A hand crank moves a sheet-metal carriage, with a circuit breaker on it, 50 mm in and out between two cradle sides. One stop on each side ends the travel outward and guides the carriage. Inward the drive has its own stop, 1.5 before the slot's end.

- It stands on the inside of a 3 mm side plate, at a 5.5 hole for a screw from outside. Distances below are from that inner face.
- The carriage's sheet lies from 18.5 to 21.5. The stop works in a level slot in it, 8.2 high.
- The carriage may shift sideways by 0.7 toward each side, no more.
- A rail slides past beyond the carriage, from 21.7 on. It hangs on the carriage, shifts sideways with it, and has 0.2 of play of its own toward the carriage's sheet.
- At the outer end of travel, a crank turned with 10 N m pushes the carriage with about 2.5 kN, half on each stop.
- With the breaker drawn out in front, the stops also keep the carriage's rear end down.
- Indoors. 4,000 pieces a year.

One small piece has to do two jobs: stop the slot's end and limit the side play. A turned stud with a step does both. I make it from free-cutting steel, zinc plated, with an M5 thread 9 deep in its foot.

The thick part is 12 in diameter and 17.8 long. It cannot enter the 8.2 slot, so its shoulder stops the carriage after 0.7 of side play. The tip is 8 in diameter and 2.8 long. It ends at 20.6 with a chamfer of 0.3, so it bears on 1.8 of the sheet's 3 mm and is 1.1 short of the rail while the carriage runs in the middle. With the carriage hard over to the other side it still bears on 1.1.

The rail sets that length. With the carriage hard over to this side, the rail can come to 21.7 - 0.7 - 0.2 = 20.8, so the tip clears it by 0.2 at worst. A tip of 3.2, a little longer than the sheet is thick, would end at 21.0 and stand 0.2 in the rail's way.

The foot decides the strength. The load acts at most about 19.8 from the plate, with the carriage hard over to the other side: 1.25 kN x 19.8 mm = 25 N m. The stud would tip over the edge of its foot, 5.7 from the middle, so the screw must hold 25 / 0.0057 = 4.4 kN. That is about 300 MPa in an M5. A foot as thin as the tip would ask for half as much again.

CAD program (build123d, mm):

```python
"""Stop stud."""

import math
from build123d import *

O = (0, 0)
PLAY = 0.2  # the tip is this much shorter than the carriage's sheet is thick, to clear the rail that can lie against the sheet
SIDE_OUT, SIDE_T = 177, 3
SIDE_IN = SIDE_OUT - SIDE_T
STUD_TAP = {5: 9, 6: 11, 8: 9.5}  # by thread: the depth of a stud's hole
CARRIAGE_X = (152.5, 155.5)
CARRIAGE_PLAY = 0.7  # to the stud's shoulder on each side, for the scatter of the bent carriage and cradle


def outline(points):
    """A face through corners (u, v) or (u, v, radius)."""
    corners = []
    for before, here, after in zip([points[-1], *points], points, [*points[1:], points[0]]):
        at, radius = Vector(*here[:2]), here[2] if len(here) > 2 else 0
        if radius:
            a, b = (Vector(*before[:2]) - at).normalized(), (Vector(*after[:2]) - at).normalized()
            half = math.acos(a.dot(b)) / 2
            run = radius / math.tan(half)
            corners.append([at + a * run, at + (a + b).normalized() * (radius / math.sin(half) - radius), at + b * run])
        else:
            corners.append([at])
    edges = []
    for corner, following in zip(corners, [*corners[1:], corners[0]]):
        if len(corner) == 3:
            edges.append(Edge.make_three_point_arc(*corner))
        if (following[0] - corner[-1]).length > 1e-6:
            edges.append(Edge.make_line(corner[-1], following[0]))
    return face_of(edges)


def face_of(edges):
    face = Face(Wire(edges))
    return face if face.normal_at().Z > 0 else -face


def disc(centre, d):
    return face_of([Edge.make_circle(d / 2, Plane((*centre, 0)))])


def stepped(*steps, start=0, edge=0.3):
    """Half the section of a turned piece along z, from steps (diameter, length), with both ends chamfered."""
    points, z = [], start
    for d, length in steps:
        points += [(d / 2, z), (d / 2, z + length)]
        z += length
    first, last = points[0][0], points[-1][0]
    return Plane.XZ * outline([(0, start), (first - edge, start), (first, start + edge), *points[1:-1], (last, z - edge), (last - edge, z), (0, z)])


def pad(axis, faces, start, end, draft=0, mode=Mode.ADD, radius=0):
    """Extrudes a face, or several, from start to end along x (sketch in y, z), y (x, z) or z (x, y); with draft they narrow on the way, and a radius rounds the far end."""
    plane = {"x": Plane.YZ, "y": Plane.XZ, "z": Plane.XY}[axis]
    if axis == "y":
        start, end = -start, -end
    solids = []
    for face in faces if isinstance(faces, list) else [faces]:
        reach = face.normal_at() * abs(end - start)
        solid = Solid.extrude_taper(face, reach, draft) if draft else Solid.extrude(face, reach)
        if (solid.center().Z < 0) != (end < start):
            solid = solid.mirror(Plane.XY)
        if radius:
            solid = solid.fillet(radius, max(solid.faces(), key=lambda side: abs(side.center().Z)).edges())
        solids.append(plane.offset(start).from_local_coords(solid))
    add(solids, mode=mode)


def pocket(axis, faces, start, end, draft=0, radius=0):
    pad(axis, faces, start, end, draft, Mode.SUBTRACT, radius)


def drill(axis, d, centres, start, end):
    pocket(axis, [disc(centre, d) for centre in centres], start, end)


def span(pair):
    return pair[1] - pair[0]


def side_stud(thread, *steps):
    """A stud that stands on the inside of a side plate, at z = 0, held by a screw from outside."""
    with BuildPart() as stud:
        revolve(stepped(*steps), Axis.Z)
        drill("z", thread, [O], 0, STUD_TAP[thread])
    return stud.part


result = side_stud(5, (12, SIDE_IN - CARRIAGE_X[1] - CARRIAGE_PLAY), (8, span(CARRIAGE_X) - PLAY))
```
